A 900 kg cutting gantry runs on two floor rails at 8 m/min, and each rail end needs a stop that holds a rubber buffer. The rail's top is flat and 49 mm wide, with two M10 threads, 19 mm deep, 14 mm either side of its centreline and 20 mm from its end. The last 1.5 mm of the top is bevelled, 0.5 mm deep. The buffer is 30 mm across and 20 mm long with an M8 x 20 stud, and it faces back along the rail. It meets a flat steel plate on the gantry, on which screw washers begin 60 mm above the rail top, so the buffer must strike below them. Allow 5 kN along the rail on one stop, for the drives still pushing and the arrest together. Dust and slag are normal; 240 are needed a year.

The stop is a plain block of S235, sawn 65 mm long from 50 x 40 mm bar and stood on end, then drilled, tapped and painted. A welded bracket would need more cuts and a jig for the same job.

The buffer's thread is 42 mm up. Its rim then reaches 42 + 15 = 57 mm, 3 mm under the washers. The block rises above the rim, so the whole buffer is backed.

The block is 40 mm long on the rail, with the screws in the middle. At 5 kN it tips about the edge of the rail's bevel, 20 - 1.5 = 18.5 mm from the screws, and each screw takes 5,000 x 42 / 18.5 / 2 = 5.7 kN, which is light for an M10.

M10 x 80 screws go right through and enter the rail by 15 mm. The M8 thread is blind and 23 mm deep, for the 20 mm stud. It passes between the two screw holes with 4.5 mm of steel on each side.

CAD program (build123d, mm):

```python
"""End stop."""

from build123d import *

UP = (0, 0, 1)
FRONT = (1, 0, 0)
LOW = (Align.CENTER, Align.CENTER, Align.MIN)
CUT = Mode.SUBTRACT
PITCH = {3: 0.5, 4: 0.7, 5: 0.8, 6: 1, 8: 1.25, 10: 1.5, 12: 1.75, 16: 2}
TAP_DRILL = {3: 2.5, 4: 3.3, 5: 4.2, 6: 5, 8: 6.8, 10: 8.5, 12: 10.2, 16: 14}
CLEAR = {3: 3.4, 4: 4.5, 5: 5.5, 6: 6.6, 8: 9, 10: 11, 12: 13.5}


def grid(xs, ys, zs):
    """Every point with these coordinates; a plain number stands for itself."""
    xs, ys, zs = [[v] if isinstance(v, (int, float)) else v for v in (xs, ys, zs)]
    return [(x, y, z) for x in xs for y in ys for z in zs]


def both(half, middle=0):
    return (middle - half, middle + half)


HEAD_BAR = (50, 40)
STOP_L = 40
STOP_H = 65
STOP_SCREW_Y = 14
BUFFER_Z = 42


def boss(d, points, way, length, mode=Mode.ADD):
    """A cylinder from each point along way."""
    with Locations(*[Plane(p, z_dir=way) for p in points]):
        Cylinder(d / 2, length, align=LOW, mode=mode)


def drill(d, points, way, depth):
    boss(d, points, way, depth, CUT)


def tap_blind(m, points, way, depth):
    """A thread of that depth, with four pitches of drilled hole under it."""
    drill(m, points, way, depth)
    drill(TAP_DRILL[m], points, way, depth + 4 * PITCH[m])


with BuildPart() as stop:
    Box(STOP_L, HEAD_BAR[0], STOP_H, align=LOW)
    drill(CLEAR[10], grid(0, both(STOP_SCREW_Y), 0), UP, STOP_H)
    tap_blind(8, [(-STOP_L / 2, 0, BUFFER_Z)], FRONT, 23)

result = stop.part
```
